Each arm of a pair of hedge shears ends in a grip, pushed onto a flat steel tang. Distances run from the tang's shoulder.

- Tang: 4 mm thick, 82 mm long, 14 mm wide at the shoulder, 12 mm at 74 mm and 8 mm at the tip, with small barbs on both edges.
- A steel ferrule covers the front. Its inside runs from 26.35 mm across at 0.6 mm to 29.2 mm at 32.5 mm. Its rim then closes to 27.6 mm at 34 mm.
- The hand is 90 mm wide, centred about 180 mm out, and pushes sideways with 100 N in the plane of the tang.
- The grip must not twist, or come off under a 500 N pull.
- Thickness in the hand: 25 to 40 mm.
- The carton leaves 300 mm of length.
- Rain, sap and an unheated shed.
- No joint may need time to set.
- 100,000 a year.

Oak, turned with the grain along the axis and varnished, is light, kind to the hand and soft enough for a steel tang to cut its own seat. So the bore is a plain 11 mm drilling, narrower than the tang. The tang's edges bed in by 1.5 mm at the front and 0.5 mm near the far end, which stops twisting without glue. At 5 MPa on 590 mm² of edge and a friction of 0.4 the joint should hold about 1.2 kN. That needs a pull test.

The bore ends 86 mm from the shoulder, so the tang never bottoms. A 2 mm lead guides it in.

The nose is 0.1 mm larger than the ferrule, for a press fit, and a groove takes the closed rim. Beside the tang's edges about 6 mm of oak remains at the mouth.

The grip ends at 227 mm, which gives the whole hand room. It is about 33.5 mm thick at its belly and 30 mm at its waist, then swells again so that the hand doesn't slip off.

CAD program (FreeCAD, mm):

```python
"""Handle."""

import math

import FreeCAD as App
import Part
from FreeCAD import Vector

FERRULE_L, FERRULE_D, FERRULE_MOUTH_D, FERRULE_R = 34, 27.5, 30.5, 2
WALL = 0.6
TIGHT = 0.1  # interference of the nose in the ferrule
RIM_START, RIM_DEPTH = FERRULE_L - 1.5, 0.8  # the ferrule's rim is rolled into a groove of the nose
GRIP_START, HANDLE_L = FERRULE_L + 0.5, 227
GRIP = [(16, GRIP_START, 0.8), (17, 75, 800), (14.5, 168, 600), (16.6, HANDLE_L, 10)]
BORE_D, BORE_L, BORE_LEAD, DRILL_POINT = 11, 86, 2, 118


def corner_arc(before, corner, after, radius):
    """Start, middle and end of the arc that rounds a corner."""
    back = (before - corner).normalize()
    ahead = (after - corner).normalize()
    half = back.getAngle(ahead) / 2
    length = radius / math.tan(half)
    middle = (back + ahead).normalize() * (radius / math.sin(half) - radius)
    return corner + back * length, corner + middle, corner + ahead * length


def rounded_face(corners):
    """Face in the XZ plane from corners of x, z and radius; the first and last stay sharp."""
    points = [Vector(x, 0, z) for x, z, _ in corners]
    edges = []
    last = points[0]
    for i in range(1, len(points) - 1):
        radius = corners[i][2]
        if radius:
            start, middle, end = corner_arc(points[i - 1], points[i], points[i + 1], radius)
            edges.append(Part.makeLine(last, start))
            edges.append(Part.Arc(start, middle, end).toShape())
            last = end
        else:
            edges.append(Part.makeLine(last, points[i]))
            last = points[i]
    edges.append(Part.makeLine(last, points[-1]))
    edges.append(Part.makeLine(points[-1], points[0]))
    return Part.Face(Part.Wire(edges))


def ferrule_radius(z):
    return (FERRULE_D + (FERRULE_MOUTH_D - FERRULE_D) * z / FERRULE_L) / 2


def groove_radius():
    return ferrule_radius(RIM_START) - WALL - RIM_DEPTH


def handle_profile():
    bore = BORE_D / 2
    point = bore / math.tan(math.radians(DRILL_POINT / 2))
    front, rim = [(ferrule_radius(z) - WALL + TIGHT / 2, z) for z in (WALL, RIM_START)]
    return rounded_face([
        (0, BORE_L, 0),
        (bore, BORE_L - point, 0),
        (bore, WALL + BORE_LEAD, 0),
        (bore + BORE_LEAD, WALL, 0),
        (*front, FERRULE_R),
        (*rim, 0),
        (groove_radius(), RIM_START, 0),  # groove for the ferrule's rim
        (groove_radius(), GRIP_START, 0),
        *GRIP,
        (0, HANDLE_L, 0),
    ])


result = handle_profile().revolve(Vector(0, 0, 0), Vector(0, 0, 1), 360)
Part.show(result)
```
